Wire is wound over the front end of a small motor's stator core. This part keeps it off the steel and sets how deep the stator sits in its can. Heights are from the core's front face, toward the can's front wall.

- Core: 22.75 mm across, 11 mm bore; nine teeth 1.2 mm wide at 20° and every 40°, with 0.2 mm film on each flank. Three radial slots, 1.0 x 1.2 mm, on a 20.2 mm circle at 60°, 180° and 300°.
- Rotor: 10.4 mm across.
- Coils: radii 6.4 to 9.0 mm, built up 1.15 mm at the inside and 1.35 mm at the outside. Links between them run outside radius 10.2.
- Can: 22.8 mm bore behind a wider mouth; front wall at height 3.9. On the wall, bumps 2.2 mm across at radius 8.75, 60° and 240°, and 2.65 mm collars on a 15 mm circle at 30° and every 60°.
- Screw ends reach down to height 2.6.
- Winding at 82 °C.
- 200,000 a year.

The part has to insulate, guide wire and act as a spacer, which one moulding can do. PBT-GF30 stays stiff at 82 °C.

The plate is 1.0 mm thick. With 1.35 mm of wire on it the coils end at 2.35, short of the screws. Its edges are rounded by 0.3 mm where the wire bends over. Inner cheeks 2.15 mm high keep the coils from the rotor; outer wall pairs 2.4 mm high keep them in, with a gap between for the wire.

Three wall pairs go on as feet to 3.9 and touch the can's wall. Each foot is 1.0 mm wide and stands 3.3 mm from its mate, so the pair at 60° straddles the bump with over 0.5 mm each side. They start at radius 9.0, outside the collars.

Three 0.96 mm dowels fit the slots' flanks and are free along them, so shrinkage does no harm. The 22.6 mm rim has a 0.4 mm chamfer to lead into the bore, and a flat 0.6 mm deep for the gate. Walls and cheeks have 0.5° of draft.

CAD program (build123d, mm):

```python
"""Front insulator."""

import math
from build123d import *

SHEET = 0.7
TEETH = 9
STACK_AT = 4.6
STATOR_BORE = 11.0
TOOTH_W, SHOE_AT, YOKE_AT, SLOT_MOUTH, SLOT_CORNER = 1.2, 6.2, 9.2, 1.3, 0.25
LOCK_CIRCLE = 20.2
DOWELS, DOWEL_START = 3, 60  # the insulators' dowels stand on the interlocks' circle
TOOTH_PITCH = 360 / TEETH
TOOTH_START = TOOTH_PITCH / 2
TOOTH_ANGLES = [TOOTH_START + k * TOOTH_PITCH for k in range(TEETH)]
INSULATOR_D, PLATE, DRAFT = 22.6, 1.0, 0.5
LINER = 0.2  # film lines the slots, since liners of glass-filled plastic would have to be 0.8 thick
DOWEL_D, DOWEL_L, DOWEL_CHAMFER = 0.96, 1.5, 0.2
PILOT_CHAMFER = 0.4  # the front insulator's rim leads the stack past the can's ledge
GATE_FLAT_AT = INSULATOR_D / 2 - 0.6  # the gate lies on a flat of the rim, where a vestige of 0.5 stays clear of the can
CHEEK_AT, CHEEK_H = 5.6, 2.15
WALL_T = 1.2
WALL_W = 1.7
WALL_GAP = 1.9
FRONT_WALL_H = 2.4
FOOT_ANGLES, FOOT_W = (60, 180, 300), 1.0  # the feet are narrower than their walls, so that a pair straddles a dimple
COIL_BEND = 0.3
BOBBIN_W, COIL_FROM, COIL_TO = TOOTH_W + 2 * LINER, SHOE_AT + LINER, YOKE_AT - LINER
ON_BASE = (Align.CENTER, Align.CENTER, Align.MIN)


def turned(x, y, angle):
    c, s = math.cos(math.radians(angle)), math.sin(math.radians(angle))
    return x * c - y * s, x * s + y * c


def outline(corners, plane=Plane.XY):
    """A sketch through corners (x, y), rounded where they are (x, y, radius)."""
    points = [corner[:2] for corner in corners]
    clockwise = sum(a[0] * b[1] - a[1] * b[0] for a, b in zip(points, points[1:] + points[:1])) < 0
    with BuildSketch() as sketch:
        Polygon(*(points[::-1] if clockwise else points), align=None)
        for x, y, *radius in corners:
            if radius:
                fillet(sketch.vertices().sort_by_distance((x, y, 0))[0], radius[0])
    return plane * sketch.sketch


def at_angles(angles, radius=0, depth=0):
    return [Rot(Z=angle) * Pos(radius, 0, depth) for angle in angles]


def rims(part, diameter):
    """The round edges of that diameter, from the lowest to the highest."""
    return part.edges().filter_by(GeomType.CIRCLE).filter_by(lambda edge: abs(2 * edge.radius - diameter) < 1e-4).sort_by(Axis.Z)


def beside_slot(x, off=0.0):
    """The point at x along a tooth that lies off short of the slot's centre line."""
    half = math.radians(TOOTH_PITCH / 2)
    return x, x * math.tan(half) - off / math.cos(half)


def both_sides(half):
    """Corners given along one tooth, and their mirror image on the next, for the slot that lies on the x axis."""
    side = [(*turned(x, y, -TOOTH_PITCH / 2), *radius) for x, y, *radius in half]
    return side + [(x, -y, *radius) for x, y, *radius in reversed(side) if abs(y) > 1e-6]


def slot_corners(lining=0.0, corner=SLOT_CORNER):
    """A winding slot with its mouth, lined by that much."""
    shoe, flank, yoke = SHOE_AT + lining, TOOTH_W / 2 + lining, YOKE_AT - lining
    radius = (corner,) if corner else ()
    return both_sides([beside_slot(STATOR_BORE / 2 - 1, SLOT_MOUTH / 2), beside_slot(shoe, SLOT_MOUTH / 2), (shoe, flank, *radius), (yoke, flank, *radius), (*beside_slot(yoke), *radius)])


def wall_pair(height, width=WALL_W):
    """The two walls that keep a coil off the yoke; the wire passes between them. A narrower pair keeps their outer faces."""
    with BuildPart() as walls:
        with BuildSketch(Plane.XY.offset(PLATE)):
            with Locations((COIL_TO + WALL_T / 2, 0)), GridLocations(0, WALL_GAP + 2 * WALL_W - width, 1, 2):
                Rectangle(WALL_T, width)
        extrude(amount=height - PLATE, taper=DRAFT)
    return walls.part


def insulator_body(wall_height):
    """The plate that covers one end of the stack (z = 0) and the liners' edges, with dowels below and coil cheeks above."""
    cheek = [beside_slot(CHEEK_AT, SLOT_MOUTH / 2), beside_slot(COIL_FROM, SLOT_MOUTH / 2)]
    with BuildPart() as body:
        with BuildSketch():
            Circle(INSULATOR_D / 2)
            with Locations((GATE_FLAT_AT, 0)):
                Rectangle(INSULATOR_D, INSULATOR_D, align=(Align.MIN, Align.CENTER), mode=Mode.SUBTRACT)
            with PolarLocations(0, TEETH):
                add(outline(slot_corners(LINER, 0)), mode=Mode.SUBTRACT)
            RegularPolygon(CHEEK_AT, TEETH, major_radius=False, mode=Mode.SUBTRACT)
        extrude(amount=PLATE)
        # The wire bends over round edges.
        with BuildSketch(*[Plane.YZ.rotated((0, 0, angle)).offset(COIL_FROM) for angle in TOOTH_ANGLES]):
            with Locations((0, PLATE)):
                Rectangle(BOBBIN_W, 2 * COIL_BEND)
            RectangleRounded(BOBBIN_W, 2 * PLATE, COIL_BEND, mode=Mode.SUBTRACT)
        extrude(amount=COIL_TO - COIL_FROM, mode=Mode.SUBTRACT)
        with Locations((0, 0, -DOWEL_L)), PolarLocations(LOCK_CIRCLE / 2, DOWELS, DOWEL_START):
            Cylinder(DOWEL_D / 2, DOWEL_L, align=ON_BASE)
        chamfer(body.edges().group_by(Axis.Z)[0], DOWEL_CHAMFER)
        with BuildSketch(Plane.XY.offset(PLATE)):
            with PolarLocations(0, TEETH, TOOTH_START):
                add(outline(cheek + [(x, -y) for x, y in reversed(cheek)]))
        extrude(amount=CHEEK_H - PLATE, taper=DRAFT)
        with PolarLocations(0, TEETH, TOOTH_START):
            add(wall_pair(wall_height))
    return body.part


with BuildPart() as insulator:
    add(insulator_body(FRONT_WALL_H))
    chamfer(rims(insulator, INSULATOR_D)[-1], PILOT_CHAMFER)
    # Three pairs of walls go on as feet to the can's front wall, clear of the collars and dimples.
    with Locations(*at_angles(FOOT_ANGLES)):
        add(wall_pair(STACK_AT - SHEET, FOOT_W))

result = insulator.part
```
